Argon and oxygen reach our plasma chamber through a 6 mm hole in its aluminium ceiling. From there they must enter a stainless tube, 8 mm outside and 6 mm bore, that crosses the chamber and lets the gas out through twelve 1 mm jets. Please design the holder for the tube's ends.

Take the hole's axis at the ceiling's face as datum. The tube's axis lies 7 mm below the ceiling and its end stands 4.5 mm inboard. The far end is the mirror image, 410 mm away, but has no hole above it: there the holder only carries and closes the tube. One part should serve both ends.

The side wall is 20 mm outboard, the work on the shelf starts 17 mm inboard, and a shelf rail lies 36 mm below the ceiling. The holder sits in plasma at about 10 to 130 Pa, on walls of up to 60 °C. It carries only the tube. We need 120 a year.

The block has to turn the gas from a hole above into a tube at its side, and hold that tube. I mill it from 6061 aluminium bar, the chamber's own metal, and leave it bare, since a coating would face the plasma.

A 5 mm hole from the top meets a 6 mm bore from the side. Its 19.6 mm² is twice the jets' 9.4 mm², so the jets do the metering. At the far end the ceiling closes the top hole, so one part fits both ends.

The tube sits in an 8.1 mm socket, 6 mm deep, with 0.5 mm left at its end. That makes 1 mm over both blocks; a tube 50 K hotter than the chamber grows 0.3 mm. It needs no seal, because a leak here only lets gas into the chamber where it is going anyway.

The 14 mm height leaves 3 mm of metal above and below the socket. Two 5.5 mm holes, 28 mm apart, take M5 screws on either side of the gas way.

CAD program (CadQuery, mm):

```python
"""Manifold block."""

import cadquery as cq

CLEAR = {3: 3.4, 4: 4.5, 5: 5.5, 6: 6.6, 8: 9, 12: 13}
LEAD_IN = 0.5  # at the mouth of a seat
BLOCK_W, BLOCK_L, BLOCK_H, MANIFOLD_D, MANIFOLD_IN = 20, 44, 14, 8, 6
GAS_WAY = 6
BLOCK_WAY = 5
BLOCK_WAY_L = 14
MANIFOLD_SEAT = MANIFOLD_D + 0.1
BLOCK_SCREWS = [(0, y) for y in (-14, 14)]

holder = (
    cq.Workplane("XY", origin=(0, 0, -BLOCK_H))
    .box(BLOCK_W, BLOCK_L, BLOCK_H, centered=(True, True, False))
    .faces(">X")
    .workplane(centerOption="CenterOfBoundBox")
    .cboreHole(GAS_WAY, MANIFOLD_SEAT, MANIFOLD_IN, BLOCK_WAY_L)
    .faces(">X")
    .edges("%CIRCLE")
    .chamfer(LEAD_IN)
    .faces(">Z")
    .workplane(centerOption="CenterOfBoundBox")
    .hole(BLOCK_WAY, BLOCK_H / 2)
    .faces(">Z")
    .workplane(centerOption="CenterOfBoundBox")
    .pushPoints(BLOCK_SCREWS)
    .hole(CLEAR[5])
)

result = holder
```
